A pipettor's pumping head slides in from the right between two walls. We need the front one. Zero is the head's middle, at its underside: x forward, toward the user, y to the user's right, z up. Left and right are the user's throughout.

The head's face at x = 46.5 has a tongue 4 mm deep and 111 mm long; the last 10 mm at its left end slant back by 6 mm. Its underside rises at 45° from z = 0; its top is at z = 12.5 in the middle and falls 1:16 to the left. The wall must stop the head there and take half of 850 N upward. A 5 mm rubber cord at y = 0 presses the tongue down by 0.8 mm of squeeze.

End plates at y = ±56 take M5 screws at z = 35 and 105 and 4 mm dowels at z = 3 and 70, all at x = 57. A motor plate lies on top at z = 122, with M4 screws at (54.5, ±30). The handle's load cell seats at x = 62, with M5 screws at y = ±17.5, z = 18; it brings 50 N down, 103 mm further forward. The hood hangs below, from z = -6, on M3 screws at (54.5, ±35).

Save weight: the carriage may rest on a hand. 300 yearly, indoors.

The groove copies the tongue. Its 45° floor carries the head, and its roof falls 1:16, so the head wedges at one depth and has no play. Tip loading puts 425 N on about 3.5 x 97 mm of roof, or 1.3 MPa.

At the right end the floor flares down at 15° over 10 mm, so a hand-held head finds its way in. In the middle of the roof a 7 mm wide notch backs the rubber cord and lets it bulge; a 4.8 mm hole behind it grips the cord.

The wall is 15 mm thick, which leaves 4 mm between the groove and the lower dowels. A window of 76 x 64 mm above the groove saves about 195 g.

The load cell tips about its lower edge, 14 mm below its screws: 50 x 103 / 14 = 370 N, shared by two M5 threads.

It is milled from 6061-T6, with groove, notch and cord hole cut in one set-up because together they set the squeeze.

The part in CadQuery (millimetres):

```python
"""Front wall. Here x runs backward, away from the user, and y to the user's left, so the wall lies at negative x; z is the brief's."""

import cadquery as cq

DOWEL_TIGHT = 3.99
DOWEL_PILOT = 3.8
HEAD_END = 56
BLOCK_H = 36
TONGUE = 4
TONGUE_H = 12.5
WEDGE = 16
FLARE = 10
FLARE_ANGLE = 15
WEDGE_PAD_D = 5
WEDGE_PAD_PROUD = 0.8
WEDGE_PAD_SEAT = 4.8
WEDGE_PAD_Z = TONGUE_H - WEDGE_PAD_PROUD + WEDGE_PAD_D / 2
WEDGE_PAD_NOTCH = (-3.5, 3.5, TONGUE_H - 3, WEDGE_PAD_Z + WEDGE_PAD_D / 2, 2.2)  # sides, bottom, top, radius; it backs the pad and lets it bulge
WALL_IN = 47
WALL_OUT = 62
WALL_LOW = -6
WALL_TOP = 122
WALL_BOLTS = [(-57, z) for z in (35, 105)]
TOP_BOLTS, WALL_DOWELS = [(-54.5, y) for y in (-30, 30)], [(-57, z) for z in (3, 70)]
HOOD_FEET = [(-54.5, -35), (-54.5, 35)]
CELL_BOLTS = [(-17.5, 18), (17.5, 18)]
UP = (0, 0, 1)
DOWN = (0, 0, -1)
FRONT = (-1, 0, 0)
BACK = (1, 0, 0)
RIGHT = (0, -1, 0)
LEFT = (0, 1, 0)
THREAD = {3: 0.5, 4: 0.7, 5: 0.8}


def xy(points, z):
    return [(x, y, z) for x, y in points]


def xz(points, y):
    return [(x, y, z) for x, z in points]


def yz(points, x):
    return [(x, y, z) for y, z in points]


def holes(body, points, way, d, depth):
    """Round holes that start at the points, in faces that look along way."""
    for p in points:
        body = body.cut(cq.Workplane(cq.Plane(origin=p, normal=way)).circle(d / 2).extrude(-depth))
    return body


def taps(body, points, way, m, depth):
    """Blind threads, with the tap drill three pitches deeper."""
    body = holes(body, points, way, m, depth)
    return holes(body, points, way, m - THREAD[m], depth + 3 * THREAD[m])


def dowel_holes(body, points, way, d, depth):
    body = holes(body, points, way, d, depth)
    return holes(body, points, way, DOWEL_PILOT, depth + 1.5)


def pad(y0, y1, z0, z1, r, x0, x1):
    """A block along x with rounded corners."""
    return (
        cq.Workplane("XY", origin=(x0, y0, z0))
        .box(x1 - x0, y1 - y0, z1 - z0, centered=False)
        .edges("|X")
        .fillet(r)
    )


def wedge(y):
    """The height of the head's tongues, and of their grooves."""
    return TONGUE_H - y / WEDGE


# The head's tongue rides in at a flared mouth, on the groove's slanted floor, until it wedges under the roof.
x0, x1 = -WALL_IN, -(WALL_IN + TONGUE)
section = [(x0, 0.5), (x1, TONGUE + 0.5), (x1, 20), (x0, 20)]
mouth = (
    cq.Workplane("XZ")
    .polyline(section)
    .close()
    .extrude(15, both=True)
    .rotate((0, 0, TONGUE + 0.5), (1, 0, TONGUE + 0.5), FLARE_ANGLE)
    .translate((0, FLARE - HEAD_END, 0))
)
far = HEAD_END + 20
over_wedge = (
    cq.Workplane("YZ")
    .polyline([(-far, wedge(-far)), (far, wedge(far)), (far, BLOCK_H), (-far, BLOCK_H)])
    .close()
    .extrude(WALL_OUT, both=True)
)
groove = (
    cq.Workplane("XZ")
    .polyline(section)
    .close()
    .extrude(HEAD_END, both=True)
    .union(mouth)
    .cut(over_wedge)
)

wall = (
    cq.Workplane("XY", origin=(-WALL_OUT, -HEAD_END, WALL_LOW))
    .box(WALL_OUT - WALL_IN, 2 * HEAD_END, WALL_TOP - WALL_LOW, centered=False)
    .cut(groove)
    .cut(pad(*WEDGE_PAD_NOTCH, x1, x0))
)
wall = holes(wall, [(x1, 0, WEDGE_PAD_Z)], BACK, WEDGE_PAD_SEAT, WALL_OUT - WALL_IN)
wall = wall.cut(pad(-38, 38, 36, WALL_TOP - 22, 8, -WALL_OUT - 1, -WALL_IN + 1))
wall = taps(wall, xy(TOP_BOLTS, WALL_TOP), UP, 4, 10)
for way in (LEFT, RIGHT):
    wall = taps(wall, xz(WALL_BOLTS, way[1] * HEAD_END), way, 5, 11)
    wall = dowel_holes(wall, xz(WALL_DOWELS, way[1] * HEAD_END), way, DOWEL_TIGHT, 7)

wall = taps(wall, xy(HOOD_FEET, WALL_LOW), DOWN, 3, 6)
wall = holes(wall, yz(CELL_BOLTS, -WALL_OUT), FRONT, 5, WALL_OUT - WALL_IN)

result = wall
```
